- Rocks the fork that lets balls out of a robot's hopper one by one: two strokes per turn of the feed shaft, 17° each.
- Datum: shaft axis, at the upper face of the bush's flange; z up.
- Shaft: 7.94 mm, turning at up to 40 rpm, with a flat 3 mm from the axis that starts at z = 19.5 and runs to its upper end. The cam goes on from above by hand.
- The fork is acetal and runs dry. It pivots 38.6 mm from the shaft. The flat face of its arm lies 4 mm beside the line through its pivot, at z = 8 to 11, and a spring presses it on the cam with 2 to 6 N.
- A cover closes the space at z = 28.5 and is all that may hold the cam down. Inside it there is a radius of 16 mm above z = 16, 19.5 mm from there down to z = 7, and 11 mm below, where the fork's spring passes.
- 4,000 a year.

PA6 suits the dry contact with an acetal fork better than acetal on acetal, and a moulded cam gets its curve for nothing.

An ellipse gives two equal lobes and stays convex, so a flat face can follow it. The hub is 14 mm across, and I set the short radius at 9 mm, which keeps the fork's arm 2 mm clear of it. There the arm stands at asin(13 / 38.6) = 19.7° to the line of centres. Another 17° takes it to 36.6°, where the face is 23 - 4 = 19 mm from the axis. That is the long radius.

The plate is 3 mm thick, as the arm is. The worst torque is about 6 N x 10 mm = 0.06 N m, taken by a flat in the upper 8.5 mm of the bore. The bore below is wider and slips over the round shaft, and the cam seats where the flat begins. The hub ends 0.5 mm under the cover, which keeps it from climbing.

CAD program (FreeCAD, mm):

```python
"""Feed cam. Two lobes: two balls a turn. It slips onto the shaft's flat, and the case cover keeps it there.

The solid's z = 0 lies 7.5 mm above the upper face of the bush's flange.
"""

import math
import FreeCAD as App
import Part
from FreeCAD import Vector

THIN = 2
FINE = 0.6
BUSH_FLANGE = 1.5
SLIP = 0.15  # play of a moulded seat
SHAFT_AT = (0, 62)
SHAFT_FLAT, SHAFT_FLAT_Z = 3, 283  # from the axis; where it begins, and the feed cam sits
HUB_D = 14
HUB_BORE = 8.1
DOME_TOP = 294
CASE_BUSH_Z = 262
FORK_AT = (-33, 42)
FORK_Z = 271
FORK_T = 4
FORK_W = 8
CAM_R, CAM_LOBE, CAM_T, CAM_TOP = 9, 19, 3, DOME_TOP - THIN - 0.5


def follower_way(cam_radius):
    """Direction of the fork's rear arm when its flat face lies on that radius of the cam."""
    dx, dy = SHAFT_AT[0] - FORK_AT[0], SHAFT_AT[1] - FORK_AT[1]
    return math.degrees(math.atan2(dy, dx) + math.asin((cam_radius + FORK_W / 2) / math.hypot(dx, dy)))


FOLLOWER_WAY = follower_way(CAM_LOBE)


def on_flat(z0, z1, draft):
    """A bore that fits the feed shaft's flat, widening from z0 to z1 by the draft."""
    outlines = []
    for z, grow in ((z0, 0), (z1, (z1 - z0) * math.tan(math.radians(draft)))):
        r = HUB_BORE / 2 + grow
        x = -SHAFT_FLAT - SLIP / 2 - grow
        y = math.sqrt(r**2 - x**2)
        start, end = Vector(x, -y, z), Vector(x, y, z)
        arc = Part.Arc(start, Vector(r, 0, z), end).toShape()
        flat = Part.LineSegment(end, start).toShape()
        outlines.append(Part.Wire([arc, flat]))
    return Part.makeLoft(outlines, True, True)


def post(d, z0, z1, draft):
    """Round boss, d across at z0, narrowing toward z1 by the draft."""
    high = abs(z1 - z0)
    tip = d / 2 - high * math.tan(math.radians(draft))
    return Part.makeCone(d / 2, tip, high, Vector(0, 0, z0), Vector(0, 0, math.copysign(1, z1 - z0)))


def lead_in(d, z, way, size=0.4):
    """Chamfers the mouth of a bore at z that runs on toward `way`."""
    return post(d + 2 * size, z, z + way * (size + 0.05), 45)


bottom, seat, top = CASE_BUSH_Z + BUSH_FLANGE + 0.5 - FORK_Z, SHAFT_FLAT_Z - FORK_Z, CAM_TOP - FORK_Z

outline = Part.Ellipse(Vector(0, 0, (FORK_T - CAM_T) / 2), CAM_LOBE, CAM_R).toShape()
outline.rotate(Vector(0, 0, 0), Vector(0, 0, 1), FOLLOWER_WAY + 90)
cam = Part.Face(Part.Wire([outline])).extrude(Vector(0, 0, CAM_T))
cam = cam.fuse(post(HUB_D, FORK_T / 2, top, FINE))
cam = cam.fuse(post(HUB_D, FORK_T / 2, bottom, FINE)).removeSplitter()
cam = cam.cut(post(HUB_BORE + 0.45, bottom, seat, FINE))
cam = cam.cut(lead_in(HUB_BORE + 0.45, bottom, 1, 0.4))
cam = cam.cut(on_flat(seat, top, FINE))

result = cam.removeSplitter()
Part.show(result)
```
